- Locates a gripper's finger on its jaw, so that fingers can be changed without being set again.
- Two sleeves per finger, 18 mm apart, each round one of the M6 screws that hold the finger.
- Jaw side: a 10 H7 seat, 2 mm deep. Finger side: a 10 H7 bore, 2 mm deep. The two faces must meet.
- The pair takes up to 900 N across the joint if the screws slip.
- It must go in and come out by hand.
- 2,400 a year.

A ring round the screw locates the finger without taking up any more of its face. The outside is ground to 9.99 for a push fit in both 10 H7 bores.

The two seats add up to 4 mm of depth. I make the sleeve 3.9 long, so it can never hold the faces apart, and 1.9 stands out to catch the finger. A 6.5 bore clears the M6 screw, so the screw clamps and only the sleeve locates. That leaves a wall of about 1.75.

At 450 N each, on some 1.5 mm of straight length, the pressure is about 30 MPa. Strength is no problem; wear from finger changes matters more, so it is 42CrMo4, turned from bar, hardened, then ground outside. Both ends are chamfered 0.3 outside, which lets it start by hand from either end.

The model, in CadQuery:

```python
"""Centring sleeve."""

import cadquery as cq

BREAK = 0.3  # chamfer on the outer edge of both ends
SEAT_D = 10  # H7, for centring sleeves
SLEEVE_D = SEAT_D - 0.01  # h7, taken out by hand
SLEEVE_BORE = 6.5
SLEEVE_L = 3.9

result = (
    cq.Workplane("XY")
    .circle(SLEEVE_D / 2)
    .extrude(SLEEVE_L)
    .edges("%CIRCLE")
    .chamfer(BREAK)
    .faces(">Z")
    .workplane()
    .hole(SLEEVE_BORE)
)
```
